This door shuts a steel wall box outdoors to IP65 and must not feed a fire; 4,000 are needed a year, without large press tools. Measured from the middle of the box and its wall face, the box front is 280 x 250 mm with a shoulder at 78 mm, and its sealing lip, 256 x 226 mm outside with its front at 95.6 mm, squeezes a foam frame on the door from 6 to 3.6 mm; the hinge axis is 134.05 mm left at 90 mm, its steel leaf, 247.2 mm long, lies inside the door with its outer face 4.65 mm left of that axis, and a 22 mm key lock with horizontal flats 19.9 mm apart sits 85 mm right at mid-height, on a stiffening plate. The lock pulls with 45 N, and the open door takes 40 N on its free edge against the hinge's stop.

With 3.6 mm of foam left, the inside face lies at 99.2 mm and the front at 100 mm. I cut one blank from 0.8 mm DC01, which cannot burn, fold up four edges, weld the corners and powder coat it. That needs no press tool.

The push gives 40 x 273.5 mm = 10.9 N·m. Flat 0.8 mm sheet, 249 mm high, would reach about 410 MPa, and DC01 yields near 200. With edges 19.5 mm deep the section modulus is about 188 mm³, so their rims see 58 MPa. The local load at the hinge welds is to be tested.

The edges also cover the sealing lip. They end 2.5 mm before the shoulder, because the hinge-side edge swings back as the door opens and then passes it by only 1 mm.

The corner reliefs lie outside the foam. The lock hole is 22.3 mm with flats 20.2 mm apart, which keep the lock from turning with the key.

The model, in FreeCAD:

```python
"""Door; the origin is the middle of its front, x points right, y down and z to the wall."""

import FreeCAD as App
import Part
from FreeCAD import Vector

WIDTH = 280
HEIGHT = 250
SHEET, BEND = 0.8, 1
OUTER = BEND + SHEET
SEAM = 0.03
RELIEF = 1.95
DOOR_EDGE, DOOR_INSET = 19.5, 0.5
DOOR_WIDTH, DOOR_HEIGHT = WIDTH - 2 * DOOR_INSET, HEIGHT - 2 * DOOR_INSET
LOCK_U, LOCK_THREAD, LOCK_FLATS, LOCK_PLAY = 85, 22, 19.9, 0.3
BEZEL = 28


def block(length, width, z0, z1, at=(0, 0)):
    """A rectangle centred on a point, extruded from z0 to z1."""
    corner = Vector(at[0] - length / 2, at[1] - width / 2, z0)
    return Part.makeBox(length, width, z1 - z0, corner)


def level(part, z):
    """The edges that lie at height z."""
    return [e for e in part.Edges if all(abs(v.Z - z) < 0.01 for v in e.Vertexes)]


def lock_section(height, play=0):
    """The lock's thread with its two flats."""
    thread = Part.makeCylinder((LOCK_THREAD + play) / 2, height)
    return thread.common(block(BEZEL, LOCK_FLATS + play, 0, height))


def tray(length, width, edge):
    """A sheet with four edges folded up."""
    room = block(length - 2 * SHEET, width - 2 * SHEET, SHEET, edge)
    room = room.makeFillet(BEND, level(room, SHEET))
    folded = block(length, width, 0, edge)
    folded = folded.makeFillet(OUTER, level(folded, 0))
    folded = folded.cut(room)
    # weld grooves, drawn without their dressed beads
    corners = [(x, y) for x in (-length / 2, length / 2) for y in (-width / 2, width / 2)]
    for at in corners:
        folded = folded.cut(block(2 * (SHEET + SEAM), 2 * (SHEET + SEAM), 0, edge, at))
        folded = folded.cut(block(2 * RELIEF, 2 * RELIEF, 0, 1.15, at))
    return folded


door = tray(DOOR_WIDTH, DOOR_HEIGHT, DOOR_EDGE)
door = door.cut(lock_section(SHEET, LOCK_PLAY).translated(Vector(LOCK_U, 0, 0)))

result = door.removeSplitter()
Part.show(result)
```
